- Passes torque from an input hub to a cam that must be free to shift 0.1 mm any way across the axis. Datum: the common axis.
- Hub: two flats 8.97 mm apart and 11.8 long, on a 14.8 mm shank. Each flat is within ±0.005 mm of its place from the axis.
- Cam: a slot 19 mm wide and 3 mm deep, across a 26.5 mm face, square to the hub's flats. Each side of the slot is within ±0.01 mm of its place from the axis.
- Space round the joint: 34 mm across.
- Torque about 1 N m, reversing; up to 8,500 rpm, in grease.
- A 100:1 gear follows. This joint may add at most 45 seconds of arc of play at the gear's output.
- Any piece must fit any hub and cam. 1,500 a year.

The slider moves one way on the hub and the other way in the cam, so it has two pairs of parallel faces at right angles. Outside it is 24 mm round with flats 18.97 apart. Inside is a window 9 mm wide and 16 long, which leaves 0.6 mm at each end of the shank for a 0.1 mm shift.

Both fits have 0.03 mm of play. Over faces 11.8 and 14.7 mm long that is 2 × 0.03 × (1/11.8 + 1/14.7) = 0.0092 rad, or 19 seconds of arc behind the gear, and 38 with every face at its limit. The slider's own limits are ±0.01 mm on the place of each long window face and ±0.005 on each outer flat. With those of hub and cam, the play of either fit stays between 0 and 0.06 mm.

It is 42CrMo4, 3 mm thick to fill the slot. Window and flats are milled from one zero on a sawn blank, and the outer flats are then ground. The window's corners have a 2 mm radius for the cutter, and the hub's flats end short of them.

The model, in build123d:

```python
"""Oldham slider."""

from build123d import *

SLIDER_D, SLIDER_AF, SLIDER_T, SLIDER_R, WINDOW_L = 24, 19, 3, 2, 16
SLIDE = 0.03
DRIVE_AF = 9

# Slides along x on the hub's flats and along y in the cam's slot
with BuildPart() as slider:
    with BuildSketch():
        Circle(SLIDER_D / 2)
        Rectangle(SLIDER_AF - SLIDE, SLIDER_D, mode=Mode.INTERSECT)
        RectangleRounded(WINDOW_L, DRIVE_AF, SLIDER_R, mode=Mode.SUBTRACT)
    extrude(amount=SLIDER_T)

result = slider.part
```
